Cover for the back half of a delivery robot's round base, 1,000 a year. Heights are from the floor, x and y from the robot's centre, y ahead.

It hangs on the chassis, whose underside is at 100, with M4 threads at (±35, -235) and (±196, -128). At y = 0 it meets the front cover, 255 in radius. Above, the shoulder cover starts at 240.5 with an inside radius of 250.

A battery hatch closes the middle: 289 wide, from 105.5 upward, lower corners of radius 24.5. Its foot reaches down to 101 behind this part, at an outside radius of 251.2.

The main switch sits at x = 0, height 76: 22 mm thread, bezel 27, nut 25 across flats. Its bezel must lie on a flat.

A trim strip 11 x 2 is bonded round the outside at height 45. Kicks, trolleys and mop water reach it; nothing may hang below 20.

The hatch takes most of the back away, so what is left is a low band with two tall ends. A 3 mm ABS injection moulding keeps that shape by its curve, and four lugs hold it to the chassis, two of them right under the opening.

The opening is 290 mm wide with corners of 25 mm, which leaves a seam of 0.5 mm round the hatch. Its lower edge lies at 105 mm. The wall's inside there has a radius of about 251.4 mm, just clear of the hatch's foot.

A round switch needs flat faces on a curved wall. I sink a 28 mm seat outside and raise a 36 mm pad inside; 3.5 mm remain between them, bored 22.3 mm.

The tool opens backward. Lugs, their open-ended slots, the switch's bore and the hatch opening all lie along that line. The trim has a groove 2 mm deep, and a rim on top enters the shoulder.

The model, in CadQuery:

```python
"""Rear skirt."""

import math
import cadquery as cq

SIDES = (-1, 1)  # left, right
WALL = 3
SEAM = 0.5
CLEAR = {3: 3.4, 3.5: 3.9, 4: 4.5, 6: 6.6}  # clearance holes, ISO 273 medium


def mirrored(*points):
    """Each point on the left and on the right."""
    return [(side * x, y) for x, y in points for side in SIDES]


CHASSIS_Z = 100
BASE_R, SKIRT_Z, SKIRT_TOP, SKIRT_TOP_R = 255, 26, 240, 253
BAND_Z, BAND_H, BAND_DEPTH = 39, 12, 2
SWITCH_Z, SWITCH_D, SWITCH_BEZEL, SWITCH_FACE = 76, 22, 27, -254.2
SKIRT_SCREWS, LUG_W, LUG_T, LUG_DRAFT = mirrored((35, 235), (196, 128)), 20, 3, 0.6
HATCH_HALF, HATCH_Z, HATCH_R = 145, 105, 25


def peg(d, start, end):
    """A round boss or hole on the switch's axis, d across, from y = start out to y = end."""
    return cq.Workplane("XZ", origin=(0, start, SWITCH_Z)).circle(d / 2).extrude(start - end)


def slope(degrees):
    return math.tan(math.radians(degrees))


def tongue(x, y, z):
    """It comes from the wall and ends 8 past the spot; it has its named thickness where the plate ends."""
    reach = BASE_R + y
    length, grow = reach + 8, 2 * (reach - 5) * slope(LUG_DRAFT)
    face = cq.Face.makePlane(LUG_T + grow, LUG_W + grow)
    root = face.fillet2D(1, face.Vertices()).outerWire()
    tip = root.offset2D(-length * slope(LUG_DRAFT), "intersection")[0].translate(cq.Vector(0, 0, -length))
    plane = cq.Plane(origin=(x, -BASE_R, z), xDir=(-1, 0, 0), normal=(0, -1, 0))
    return cq.Workplane(obj=cq.Solid.makeLoft([root, tip]).moved(plane.location))


def lug(x, y, z):
    """A tongue that is slotted for its screw."""
    slot = cq.Workplane("XY", origin=(x, y + 7, z - LUG_T)).slot2D(20, CLEAR[4], 90).extrude(2 * LUG_T)
    return tongue(x, y, z).cut(slot)


def skirt_body(inset):
    """The skirt's skin as a solid: rounded foot, groove for the dark band, and a spigot that enters the shoulder."""
    lead, step, top = inset * 0.8, SKIRT_TOP_R - WALL - SEAM, SKIRT_TOP + 5
    low, high, past = BAND_Z - lead, BAND_Z + BAND_H + lead, 60 * bool(inset)
    skin = [
        (BASE_R - 3, SKIRT_Z - past),
        (BASE_R - 3, SKIRT_Z),
        (BASE_R - 0.5, SKIRT_Z + 5),
        (BASE_R, low - 0.4 - inset / 2),
        (BASE_R - BAND_DEPTH, low),
        (BASE_R - BAND_DEPTH, high),
        (BASE_R, high + 0.4 + inset / 2),
        (SKIRT_TOP_R, SKIRT_TOP - 1.6 * inset),
        (step, SKIRT_TOP - 0.6 * inset),
        (step, top + past),
    ]
    profile = [(0, SKIRT_Z - past), *[(r - inset, z) for r, z in skin[not inset:]], (0, top + past)]
    return cq.Workplane("XZ").polyline(profile).close().revolve(360, (0, 0, 0), (0, 1, 0))


def skirt_half():
    front = cq.Workplane("XY").box(600, 300 + SEAM / 2, 300, centered=(True, False, False)).translate((0, -SEAM / 2, 0))
    half = skirt_body(0).cut(skirt_body(WALL)).cut(front)
    inside = skirt_body(WALL / 2)
    for x, y in SKIRT_SCREWS:  # lugs under the chassis plate
        half = half.union(lug(x, -y, CHASSIS_Z - LUG_T / 2).intersect(inside))
    return half


def hatch_opening():
    return (
        cq.Workplane("XZ", origin=(0, -150, HATCH_Z + 200))
        .rect(2 * HATCH_HALF, 400)
        .extrude(150)
        .edges("|Y")
        .fillet(HATCH_R)
    )


result = (
    skirt_half()
    .cut(hatch_opening())
    .union(peg(SWITCH_BEZEL + 9, SWITCH_FACE + 3.5, SWITCH_FACE + 1))
    .cut(peg(SWITCH_BEZEL + 1, SWITCH_FACE, -260))
    .cut(peg(SWITCH_D + 0.3, -240, -260))
)
```
